Closing a small access hole in the sloping wall of a motor's cable box is this part's whole job, against dust and oil mist and with a 1 mm rubber gasket beneath it. The hole is 11 mm across, with an M3 thread 10.5 mm to either side of its centre; the machined face around it is about 42 mm wide, and reaches 10.1 mm down and 10 mm up the slope from that centre. We need 3,000 a year.

Two screws have to press a gasket evenly round an 11 mm hole, so the lid must be stiff across the middle and needs little beyond the screws. It is a 2 mm plate of DC01, laser-cut and painted.

The outline is a stretched hexagon, 19.5 mm high, which fills the machined face up and down the slope and leaves at least 4 mm between the hole's edge and the lid's long sides. It narrows toward the screws, where rounded tips leave about 4 mm of steel outside each 3.4 mm hole. Between the access hole and each screw hole 3.3 mm of gasket stays under pressure.

The model, in CadQuery:

```python
"""Lid."""

import cadquery as cq

CLEARANCE = {3: 3.4, 4: 4.5, 5: 5.5}
LID_T = 2
LID_SCREWS = [(-10.5, 0), (10.5, 0)]
LID = [(-8.5, -10, 2), (8.5, -10, 2), (18.5, 0, 5), (8.5, 9.5, 2), (-8.5, 9.5, 2), (-18.5, 0, 5)]  # u, v, corner radius

plate = cq.Workplane("XY").polyline([c[:2] for c in LID]).close().extrude(LID_T)
for u, v, radius in LID:
    corner = cq.selectors.NearestToPointSelector((u, v, LID_T / 2))
    plate = plate.edges("|Z").edges(corner).fillet(radius)

result = (
    plate.faces(">Z")
    .workplane(origin=(0, 0, 0))
    .pushPoints(LID_SCREWS)
    .hole(CLEARANCE[3])
)
```
